One knob shifts the tap contacts of all three phases in a 10 kV oil transformer. This part turns the pinion's rotation into their common stroke.

Millimetres; x from the contact bar's middle, y along it from the middle phase.

- Contact carriers: at y = -300, 0 and 300, each with two M5 screws at x = 15, 23 either side of its centre. Each carrier is 60 long, with a flat top.
- Contact springs push up on the underside at x = 15 over each carrier's centre, up to 30 N each.
- Pinion: module 2, 20 teeth, 20° pressure angle, axis vertical at x = 50, y = -150. Its teeth start 0.5 above the carriers' tops and are 8 high.
- Guide post behind: its face at x = 1.6.
- Stroke: 31.4 either way.
- Knob torque 2 N·m, so 2 / 0.02 = 100 N at the teeth.
- Carriers are at up to 10 kV, the pinion's shaft is earthed. Mineral oil.
- 200 a year.

The rack ties three live phases together and meshes with a pinion on an earthed shaft, so it has to be an insulator over its whole length. Phenolic laminate is that, stays stiff in warm oil and can be sawn, toothed and drilled. At 200 a year no mould is needed.

It is a flat bar of 660 x 30 x 8 mm. The length covers all three carriers to their ends. The back edge at x = 2 runs 0.4 mm from the guide post, which keeps the teeth in mesh.

Only the part that meets the pinion is toothed, with 15 gaps. The pinion dips into the rack up to 12.7 mm either side of its axis; with the 31.4 mm stroke that needs 44.1 mm, and the gaps reach 46.4 mm.

With 100 N at a tooth's tip, the root sees 6 x 100 x 4.5 / (7.5 x 4.76²) = 16 MPa. The gaps are cut 0.2 mm wider than standard for backlash.

Six 5.5 mm holes take the carriers' screws. The bar stays solid where the springs press.

The model, in OpenSCAD:

```openscad
// Tap rack.

$fn = 96;

CLEAR = 5.5; // M5 clearance hole
LIMB_PITCH = 300;
LIMBS = [-LIMB_PITCH, 0, LIMB_PITCH];
MODULE = 2;
CONTACT_X = 15;
CARRIER_EARS = 60;
CARRIER_BOLT_Y = 23;
RACK_T = 8;
RACK_BACK_X = 2;
RACK_PITCH_X = 30;
RACK_GAPS = 15;
RACK_BACKLASH = 0.2;
RACK_BOLTS = [for (y = LIMBS, s = [-1, 1]) [CONTACT_X, y + s * CARRIER_BOLT_Y]];
SHAFT_Y = -LIMB_PITCH / 2;
eps = 0.01;

slope = tan(20);
gap = PI * MODULE / 4 + RACK_BACKLASH / 2;

module blank() {
    length = 2 * LIMB_PITCH + CARRIER_EARS;
    translate([RACK_BACK_X, -length / 2])
        square([RACK_PITCH_X + MODULE - RACK_BACK_X, length]);
}

module tooth_gap() {
    root = gap - 1.25 * MODULE * slope;
    tip = gap + MODULE * slope;
    polygon([
        [-1.25 * MODULE, -root],
        [MODULE, -tip],
        [MODULE + eps, -tip],
        [MODULE + eps, tip],
        [MODULE, tip],
        [-1.25 * MODULE, root]
    ]);
}

linear_extrude(RACK_T)
    difference() {
        blank();
        for (i = [0 : RACK_GAPS - 1])
            translate([RACK_PITCH_X, SHAFT_Y + (i - (RACK_GAPS - 1) / 2) * PI * MODULE])
                tooth_gap();
        for (p = RACK_BOLTS)
            translate(p)
                circle(d = CLEAR);
    }
```
